Each folding leg of a fire monitor turns on a cap that also holds it up against its lug. Measured down from the lug's underside come a 4 mm plate, the 12 mm leg and a 1.5 mm shim 30 mm across, the first two with 22.25 mm holes. Plate and leg are as rolled, 15.3 to 17.5 mm together, and the shim is picked from 0.1 to 2.2 mm to suit; above that underside the lug has a socket 22 mm in diameter and 22 mm deep, with an M12 thread beyond. The foot's 2.1 kN, 356 mm out, levers over the lug's rim at 30 mm and pulls on the cap with up to 23 kN; the leg must still swing freely, in dirt and rain, and 600 caps are made a year.

The cap is pivot and clamp at once, and the two jobs conflict: a tight screw must not pinch the leg. So the spigot is 39.7 mm long and bottoms in the socket. The screw clamps cap to lug, and the leg keeps 0.2 mm of play over plate and shim. As plate and leg vary by 2.2 mm, the shim is picked at assembly to leave 0.1 to 0.3 mm.

The spigot is 21.9 mm in diameter, a running fit in the leg and a close one in the socket, so side load goes into the lug and not into the screw. The flange is 56 mm across and 8.5 mm thick. The shim bears near the spigot, which keeps the 23 kN from bending the flange much.

A countersunk M12 sits in a 90° seat, 26.9 mm wide, so nothing hangs below the cap. It is turned from 42CrMo4 bar, drilled and parted, countersunk from the other side, then hardened and tempered against wear by the leg. The flange is painted against rust, but not in the screw's seat, where paint would creep and slacken the screw, nor under the shim; that face and the spigot, with 0.05 mm a side in the socket, are kept free of paint and greased.

CAD program (FreeCAD, mm):

```python
"""Leg cap. z = 0 is the flange's upper face, on which the shim lies; z points up into the lug, whose underside is at z = 17.7."""

import FreeCAD as App
import Part
from FreeCAD import Vector


def half(profile):
    """Half section of a round piece through (diameter, z)."""
    points = [Vector(d / 2, 0, z) for d, z in profile]
    return Part.Face(Part.makePolygon(points + points[:1]))


def turned(outside, inside):
    """Revolves a profile; both lists run from low z to high z."""
    return half([*outside, *inside[::-1]]).revolve(Vector(0, 0, 0), Vector(0, 0, 1), 360)


PIVOT_D = 22
PIVOT_SOCKET = 22
LUG_PLATE_T = 4
LEG_T = 12
CAP_D = 56
CAP_T = 8.5
CAP_PLAY = 0.2
LEG_SHIM = 1.5
CAP_DROP = LUG_PLATE_T + LEG_T + CAP_PLAY + LEG_SHIM
CAP_END = CAP_DROP + PIVOT_SOCKET
CAP_OUT = [(CAP_D - 4, -CAP_T), (CAP_D, 2 - CAP_T), (CAP_D, -0.5), (CAP_D - 1, 0), (PIVOT_D - 0.1, 0), (PIVOT_D - 0.1, CAP_END - 0.5), (PIVOT_D - 1.1, CAP_END)]
CAP_IN = [(26.9, -CAP_T), (12.5, 7.2 - CAP_T), (12.5, CAP_END)]

cap = turned(CAP_OUT, CAP_IN)

result = cap
Part.show(result)
```
